The hub joins a ball clutch to the screw of an electric actuator. Datum: rear face of the output gear, z forward.

- Screw journal: 12 mm, with a 4 × 4 × 16 key centred at z 16. A bearing's inner ring stands at z 32 and a circlip at z −0.3.
- Output gear: bore 20, z 0 to 10, free to turn. Its rear recess takes a 1 mm washer up to z 3.7 and a circlip for a 20 mm shaft behind it.
- Ten 6 mm balls on radius 17 drive from gear to hub. Their centres lie at z 12.3 and rise to 13.0 when the clutch slips.
- Above the balls come a loose ring and five disc springs, 20.4 mm bore, up to z 27.5, then an M20 × 1 nut, 3 mm high, which sets 490 N.
- Torque to 8.5 N m, with slipping at each end of travel.
- Clear radius 24 mm.
- Quantity: 4,000 a year.

One turned piece does three jobs: journal for the gear, cage for the balls and post for the springs. The 44 mm flange is 4 mm thick, from z 10.3 to 14.3, so a ball's middle stays inside its hole both seated and raised. The holes are 6.1 mm, and each ball carries 8,500 / (17 × 10) = 50 N.

Behind the flange the stem is 19.96 mm for the gear, with a groove for the circlip. In front it is 20 mm, with 7 mm of thread for the nut. The length of 32 mm fills the space from the bearing almost to the journal's circlip.

The keyway runs right through so that it can be broached. That leaves about 1.3 mm of wall between the keyway's corners and the root of the thread. The thinnest place is the front face, where the 1.5 mm chamfer comes down to radius 8.5 and the corners lie at √(7.8² + 2²) = 8.05: about 0.45 mm. The key ends at z 24 and does not load it, but a case would harden it right through, so the hub must be masked from z 25 forward, inside and out, before it is carburized.

Balls and gear rub on it, so it is case-hardened 16MnCr5, ground on the stem and in the bore, with a relief at the flange for the wheel.

CAD program (CadQuery, mm):

```python
"""Clutch hub. The gear turns behind its flange; the springs and their nut sit on the stem in front."""

import cadquery as cq

ROOT_R, RELIEF_DEEP = 0.5, 0.25  # inside corners of hardened pieces, and the grinding wheel's relief at each shoulder
SLIP = 0.04
FLOAT = 0.3
BEARING_Z = -9
JOURNAL_D = 12
CLUTCH_Z = -41
GEAR_W = 10
HUB_D = 20
HUB_EDGE = 1.5
HUB_CLIP = 1.5
HUB_KEY = (4, 16, 2.5, 1.8)
HUB_L = BEARING_Z - CLUTCH_Z
CAGE_D, CAGE_T, CAGE_UP = 44, 4, GEAR_W + FLOAT
BALLS = 10
BALL_R = 17
POCKET_D = 6.1
CLIPS = {6: (0.7, 5.7, 0.8, 1.3, 2.7), 12: (1, 11.5, 1.1, 1.8, 3.3), 20: (1.2, 19, 1.3, 2.6, 4), 25: (1.2, 23.9, 1.3, 3, 4.4), 32: (1.5, 30.3, 1.6, 3.6, 5.2)}


def band(inner, outer, start, length):
    return cq.Workplane("XY", origin=(0, 0, start)).circle(outer / 2).circle(inner / 2).extrude(length)


def wheel_relief(r, z):
    return (
        cq.Workplane("XZ")
        .moveTo(r - RELIEF_DEEP + ROOT_R, z)
        .circle(ROOT_R)
        .revolve(360, (0, 0, 0), (0, 1, 0))
    )


def keyway(key, bore_d):
    return cq.Workplane("XY").box(bore_d / 2 + key[3], key[0], 100, centered=(False, True, True))


hub = (
    band(JOURNAL_D, HUB_D - SLIP, 0, CAGE_UP)
    .union(band(JOURNAL_D, CAGE_D, CAGE_UP, CAGE_T))
    .union(band(JOURNAL_D, HUB_D, CAGE_UP + CAGE_T, HUB_L - CAGE_UP - CAGE_T))
)
hub = hub.faces("<Z").edges(cq.selectors.RadiusNthSelector(-1)).chamfer(0.3)
hub = hub.faces(">Z").edges(cq.selectors.RadiusNthSelector(-1)).chamfer(HUB_EDGE)
hub = (
    hub.edges("%CIRCLE")
    .filter(lambda e: abs(e.Center().z - CAGE_UP - CAGE_T) < 0.01 and abs(e.radius() - HUB_D / 2) < 0.01)
    .fillet(ROOT_R)
)
hub = hub.cut(wheel_relief((HUB_D - SLIP) / 2, CAGE_UP - ROOT_R))
hub = hub.cut(band(CLIPS[HUB_D][1], HUB_D, HUB_CLIP, CLIPS[HUB_D][2]))
pockets = (
    cq.Workplane("XY")
    .polarArray(BALL_R, 0, 360, BALLS)
    .circle(POCKET_D / 2)
    .extrude(HUB_L)
)
hub = hub.cut(pockets).cut(keyway(HUB_KEY, JOURNAL_D))

result = hub
```
